An acetal rocker, 20 mm wide with a 4.2 mm bore, locks the back length of a carrying harness and turns by 14° between two nylon cheeks that stand 20.6 mm apart, measure 28 mm over their outer faces and have 4.2 mm holes in line. Its axle is wanted: it takes about 700 N crosswise at the harness's proof load, sees rain and sweat, must not work its way out, and should come out with hand tools when the rocker is replaced. The yearly need is 8,000.

Shear is low in a 4 mm pin: 350 / 12.6 = 28 MPa in each of two planes. Bending governs. With the load spread over the rocker it is 350 × (12 − 5) / 6.3 = 390 MPa, close to the yield of lightly drawn 304 wire, so the proof test has to confirm the size. The pin leaves 0.2 mm of play in the holes, so the rocker turns freely.

I have it cold-headed from 304 wire, which resists sweat and forms the head without cutting it from thicker bar. The head, 7 mm across and 1.5 mm high, bears on one cheek. Beyond the other sits a 3.2 mm groove for a standard E-clip, which a screwdriver removes. The groove starts 28.4 mm from the head, so the 28 mm fork keeps 0.4 mm of end play and is never squeezed. It is 0.65 mm wide for a 0.6 mm clip, with 1.6 mm of pin beyond it to back the clip. Both ends have 0.4 mm chamfers, and the pin is about 32 mm long overall.

The part in FreeCAD (millimetres):

```python
"""Catch pin."""

import FreeCAD as App
import Part
from FreeCAD import Vector

PIN = 4
PIN_HEAD = 7
PIN_HEAD_HEIGHT = 1.5
PIN_END_PLAY = 0.4
PIN_TIP = 1.6
PIN_EDGE = 0.4
E_CLIP_BORE = 3.2
PIN_GROOVE = 0.65
CATCH_FORK = 28

grip = CATCH_FORK

groove, tip = -grip - PIN_END_PLAY, -grip - PIN_END_PLAY - PIN_GROOVE - PIN_TIP
head = Part.makeCylinder(PIN_HEAD / 2, PIN_HEAD_HEIGHT)
shank = Part.makeCylinder(PIN / 2, -tip, Vector(0, 0, tip))
pin = head.fuse(shank).removeSplitter()

ends = [
    e for e in pin.Edges
    if any(abs(e.CenterOfMass.z - z) < 1e-4 for z in (tip, PIN_HEAD_HEIGHT))
]
pin = pin.makeChamfer(PIN_EDGE, ends)

base = Vector(0, 0, groove - PIN_GROOVE)
ring = Part.makeCylinder(PIN, PIN_GROOVE, base).cut(
    Part.makeCylinder(E_CLIP_BORE / 2, PIN_GROOVE, base)
)
pin = pin.cut(ring)

result = pin
Part.show(result)
```
